Wire wound round a steel motor tooth needs an insulating support at both ends of the tooth. Design one piece that serves either end; 1,440,000 are needed a year.

Datum: core end face, radii from the motor axis.

- Tooth: 2.7 wide, with a shoe between radii 9.3 and 10.2. From 10.2 inward the shoe's back slopes out at 55° to the tooth's sides, until the shoe is 3.9 wide. The yoke begins at 16.1. Teeth stand 30° apart.
- Peg holes in the core: Ø1.2, 1.4 deep, at radii 16.3 and 11.5.
- Coil: 0.3 mm wire between radii 10.3 and 16.0, 1.13 thick at the shoe and 2.65 at the yoke. It must not slip off during winding.
- Film liners on the tooth's sides lap 1.2 over this piece.
- At the rear, a circuit board rests 4.3 above the core. Two Ø0.6 pins at radius 16.9, 2.4 apart, take the wire ends, each wrapped twice. The pins are pressed into this piece and hold by a knurl; a tight hole would split.
- Nothing may enter the Ø18.6 bore.
- Up to 130 °C, with soldering close by.

Glass-filled, flame-retardant PBT insulates and stays stiff at 130 °C, and injection moulding forms saddle, walls and pegs in one shot.

The saddle repeats the tooth's 2.7 mm width, so the liners lap onto it without a step. It is 1.6 mm high, with 0.4 mm rounded edges for the wire. Coil and saddle together reach 2.73 mm at the shoe and 4.25 mm at the yoke, which sets the walls at 3 and 4.3 mm. The higher wall also carries the board. It is 7 mm wide, within the 8.4 mm pitch between teeth at the yoke.

A notch 4.2 mm wide and 1 mm deep leaves room for two wraps of wire under the board. Pin holes go 1.8 mm below its floor.

The outer peg is 1.26 mm and grips its hole. The inner one is 1.0 mm and only stops rotation, so the two do not fight over hole spacing.

The model, in OpenSCAD:

```openscad
// Tooth insulator. It carries the tooth's outline on beyond the core, for the liners to lap over.

$fn = 96;
eps = 0.01;

DRAFT = 0.5;  // mouldings
LEAD_IN = 0.3;
TEETH = 12;
TOOTH_PITCH = 360 / TEETH;
TOOTH_W = 2.7;
// from the axis
TOOTH_NECK = 10.2;
TOOTH_ROOT = 16.1;
SHOE_ANGLE = 55;
SLOT_MOUTH = 1.3;
// one peg grips, the other keeps the insulator from turning
PEG_D = 1.2;
PEG_H = 1.2;
PEG_GRIP = 0.06;
PEG_PLAY = 0.2;
YOKE_PEG_R = 16.3;
TOOTH_PEG_R = 11.5;
SADDLE_H = 1.6;
SADDLE_EDGE = 0.4;
INSULATOR_H = 4.3;
INNER_WALL_T = 0.8;
INNER_WALL_H = 3;
OUTER_WALL_T = 1.6;
OUTER_WALL_W = 7;
// in the outer wall, round the terminal pins
NOTCH_W = 4.2;
NOTCH_H = 1;
TERMINAL_D = 0.6;
TERMINAL_PITCH = 2.4;
TERMINAL_GRIP = 0.005;
TERMINAL_SUNK = 1.8;
TERMINAL_R = TOOTH_ROOT + OUTER_WALL_T / 2;

TERMINAL_PAIR = [for (side = [-1, 1]) [TERMINAL_R, side * TERMINAL_PITCH / 2]];

function turned(p, angle) =
    [p.x * cos(angle) - p.y * sin(angle), p.x * sin(angle) + p.y * cos(angle)];

// A point of the slot that lies on the x axis, measured along and aside from the tooth above it.
function beside_tooth(along, aside) = turned([along, -aside], TOOTH_PITCH / 2);

// The point of the shoe's sloping back that lies y above the middle of that slot.
function on_shoe(y) =
    let (neck = beside_tooth(TOOTH_NECK, TOOTH_W / 2))
    [neck.x - (neck.y - y) / tan(SHOE_ANGLE + TOOTH_PITCH / 2), y];

SHOE_TIP = on_shoe(SLOT_MOUTH / 2);

inner = TOOTH_NECK - INNER_WALL_T;
tip = turned(SHOE_TIP, -TOOTH_PITCH / 2);
shoe = [[TOOTH_NECK, -TOOTH_W / 2], tip, [inner, tip.y]];

// A convex outline, drawn in by the draft as it rises.
module drafted(h) {
    hull() {
        linear_extrude(eps) children();
        translate([0, 0, h - eps])
            linear_extrude(eps) offset(delta = -h * tan(DRAFT)) children();
    }
}

module saddle() {
    translate([inner + INNER_WALL_T / 2, 0, 0])
        rotate([90, 0, 90])
            linear_extrude(TERMINAL_R - inner - INNER_WALL_T / 2)
                hull() {
                    translate([-TOOTH_W / 2, 0])
                        square([TOOTH_W, SADDLE_H - SADDLE_EDGE]);
                    for (side = [-1, 1])
                        translate([side * (TOOTH_W / 2 - SADDLE_EDGE), SADDLE_H - SADDLE_EDGE])
                            circle(SADDLE_EDGE);
                }
}

module peg(d) {
    translate([0, 0, -PEG_H])
        hull() {
            cylinder(d = d - LEAD_IN, h = PEG_H);
            translate([0, 0, LEAD_IN / 2])
                cylinder(d = d, h = PEG_H - LEAD_IN / 2 + eps);
        }
}

module insulator() {
    difference() {
        union() {
            // the saddle that the wire is wound over
            saddle();
            // the two walls that keep the coil on it
            drafted(INNER_WALL_H)
                polygon(concat(shoe, [for (i = [2:-1:0]) [shoe[i].x, -shoe[i].y]]));
            drafted(INSULATOR_H)
                translate([TERMINAL_R, 0])
                    square([OUTER_WALL_T, OUTER_WALL_W], center = true);
        }
        // the notch in which the wire's ends are wrapped round the terminal pins
        translate([TERMINAL_R - OUTER_WALL_T, -NOTCH_W / 2, INSULATOR_H - NOTCH_H])
            cube([2 * OUTER_WALL_T, NOTCH_W, NOTCH_H + eps]);
        for (p = TERMINAL_PAIR)
            translate([p.x, p.y, INSULATOR_H - NOTCH_H - TERMINAL_SUNK])
                cylinder(d = TERMINAL_D - TERMINAL_GRIP, h = TERMINAL_SUNK + eps);
    }
    translate([YOKE_PEG_R, 0, 0]) peg(PEG_D + PEG_GRIP);
    translate([TOOTH_PEG_R, 0, 0]) peg(PEG_D - PEG_PLAY);
}

insulator();
```
